One person should be able to hang a 7.9 kg touch display in a kiosk and tighten it afterwards. Two of these parts carry it, one above the other.

Measure from the middle of the part, on the line of its frame threads. Two upright square tubes, 25 mm wide, stand at x = ±155. Each has an M4 thread in its front face, with a nut flange 0.8 mm proud. The display's M6 threads end up at x = ±100, 6 mm below that line. Their screws, with 10 mm heads, are already started when the display goes in from the front, and the display can be lifted by 8 mm at most.

Behind the tubes' front faces there are 25 mm of depth, only between the tubes.

Load at each M6 point: 128 N to the rear and 20 N down. Indoors; 80 a year.

Hanging first and tightening later calls for keyholes. A 12 mm hole passes the 10 mm head, and a 6.6 mm slot lets the screw drop 6 mm, within the 8 mm of lift. The slot runs both up and down from the hole, so the rail fits either way up.

The rail is 2 mm aluminium 5052, laser cut and bent to a channel 340 x 48 mm. Two 15 mm flanges point back between the tubes. They are 275 mm long, which leaves 5 mm to each tube.

The weakest place is where the flanges end, 17.5 mm from the frame screw. There 128 N gives 2.24 N m on a flat strip 40 mm wide, or 84 MPa. 5052-H32 yields at about 190.

The frame holes are 5.5 mm for M4, so the rail can be shifted before it is tightened.

The model, in CadQuery:

```python
"""Cross rail. A channel with two keyholes for the display's screws; it fits either way up."""

import cadquery as cq

CLEAR = {3: 3.4, 4: 4.5, 6: 6.6, 8: 9}  # clearance holes by thread
DROP = 6
VESA = 200  # VESA MIS-F 200 x 200, M6
TUBE = 25
UPRIGHT_X = 155
RAIL, RAIL_T, RAIL_FLANGE, KEYHOLE_D = (340, 48), 2, 15, 12
BETWEEN_UPRIGHTS = 2 * UPRIGHT_X - TUBE - 10


def flange(t, r, width, height, y):
    """A flange that bends up from the edge of a sheet at y, on an inside radius r."""
    return (
        cq.Workplane("YZ", origin=(0, y, 0))
        .moveTo(-t, 0)
        .lineTo(0, 0)
        .tangentArcPoint((r + t, r + t), relative=False)
        .lineTo(r + t, height)
        .lineTo(r, height)
        .lineTo(r, r + t)
        .tangentArcPoint((0, t), relative=False)
        .lineTo(-t, t)
        .close()
        .extrude(width / 2, both=True)
    )


rail = (
    cq.Workplane("XY")
    .box(RAIL[0], RAIL[1] - 4 * RAIL_T, RAIL_T, centered=(True, True, False))
    .edges("|Z")
    .fillet(3)
    .faces(">Z")
    .workplane(origin=(0, 0, 0))
    .pushPoints([(-VESA / 2, 0), (VESA / 2, 0)])
    .hole(KEYHOLE_D)
    .pushPoints([(-VESA / 2, 0), (VESA / 2, 0)])
    .slot2D(2 * DROP + CLEAR[6], CLEAR[6], 90)
    .cutThruAll()
    .pushPoints([(-UPRIGHT_X, 0), (UPRIGHT_X, 0)])
    .hole(CLEAR[4] + 1)
)

side = flange(RAIL_T, RAIL_T, BETWEEN_UPRIGHTS, RAIL_FLANGE, RAIL[1] / 2 - 2 * RAIL_T)
rail = rail.union(side).union(side.mirror("XZ"))

result = rail
```
